- Carries a round mopping pad under a floor robot; it comes off by hand for washing.
- Heights from the floor, pad down.
- Drive socket: 14.6 mm outside, with a hexagonal hole 9.85 across flats at its mouth, at 8, and 9.7 at its end, at 14.5. A 7.4 mm hole goes on to a magnet's face at 15.5, which must meet a steel washer, 7 x 0.5 mm, fixed to this part.
- Pad: 133 mm across, 5 thick, with a stretchy 34.8 mm hole. It clings to a 0.5 mm hook-tape ring, 120 outside and 56 inside, stuck to this part.
- Water drips from the robot 21.9 mm off the axis and must reach the pad as it turns.
- The whole rises 7 mm; the robot's underside is at 16.2. Outside the socket, stay below 9.
- 180 rpm, 0.5 N m at most; water and floor cleaner.

Tape and pad fill the first 5.5 mm above the floor, so the disc starts there. It is 126 mm across, wider than the tape and inside the pad's fringe, and only 1.6 mm thick. A raised rim stiffens it up to 8.5; lifted by 7 that is 15.5, still under the robot.

ABS stands water and floor cleaner, and one mould with a straight pull forms the part.

In the middle a 36 mm cup reaches down to 1.5 mm off the floor. The pad's 34.8 hole stretches over it and is centred. From the cup's floor rises the drive hexagon, 9.75 across flats and tapered by its draft, so it finds the socket easily. It is hollow, and ends in a 7 mm seat at 15.0 for the washer, which then meets the magnet.

Round the cup runs a gutter under the drip. Eight 3 mm holes in it lead the water through to the pad.

CAD program (CadQuery, mm):

```python
"""Pad holder."""

from math import cos, hypot, radians, sin
import cadquery as cq


def polar(r, angle, at=(0, 0)):
    return (at[0] + r * cos(radians(angle)), at[1] + r * sin(radians(angle)))


DRAFT = 0.6
PAD_HUB_D = 36
HOLDER_D = 126
HOLDER_Z = 5.5
NOZZLE_AT = (4, 21.5)
SOCKET_HEX = 9.6
MAGNET_Z = 15.5
MAGNET_LIP = 1
KEEPER_D = 7
KEEPER_T = 0.5

r, hub, z, gutter = HOLDER_D / 2, PAD_HUB_D / 2, HOLDER_Z, hypot(*NOZZLE_AT)
hex_top = MAGNET_Z - MAGNET_LIP - 0.1
hex_r = (SOCKET_HEX + 0.15) / 2 / cos(radians(30))

holder = (
    cq.Workplane("XZ")
    .polyline([(0, 1.5), (hub - 0.1, 1.5), (hub, z), (r, z), (r, z + 1.8), (r - 3, z + 3), (r - 5, z + 3), (r - 6, z + 1.6), (gutter + 4.4, z + 1.6), (gutter + 4.2, z + 3),
               (gutter + 3, z + 3), (gutter + 2.8, z + 1.6), (hub + 0.4, z + 1.6), (hub + 0.2, z + 3), (hub - 1.7, z + 3), (hub - 1.9, 3.4), (0, 3.4)])
    .close()
    .revolve(360, (0, 0, 0), (0, 1, 0))
)

# The drive hexagon, and the gutter's drains that wet the pad
drive = (
    cq.Workplane("XY", origin=(0, 0, 3.4))
    .polyline([polar(hex_r, a) for a in range(0, 360, 60)])
    .close()
    .extrude(hex_top - 3.4, taper=DRAFT)
)
keeper = (
    cq.Workplane("XY", origin=(0, 0, hex_top))
    .circle(KEEPER_D / 2)
    .extrude(MAGNET_Z - KEEPER_T - hex_top)
)
bore = (
    cq.Workplane(cq.Plane((0, 0, MAGNET_Z), (1, 0, 0), (0, 0, -1)))
    .circle(5 / 2)
    .extrude(MAGNET_Z - 3.4, taper=DRAFT)
)
drains = (
    cq.Workplane("XY", origin=(0, 0, z))
    .pushPoints([polar(gutter, a) for a in range(0, 360, 45)])
    .circle(3 / 2)
    .extrude(3)
)

result = holder.union(drive).union(keeper).cut(bore).cut(drains)
```
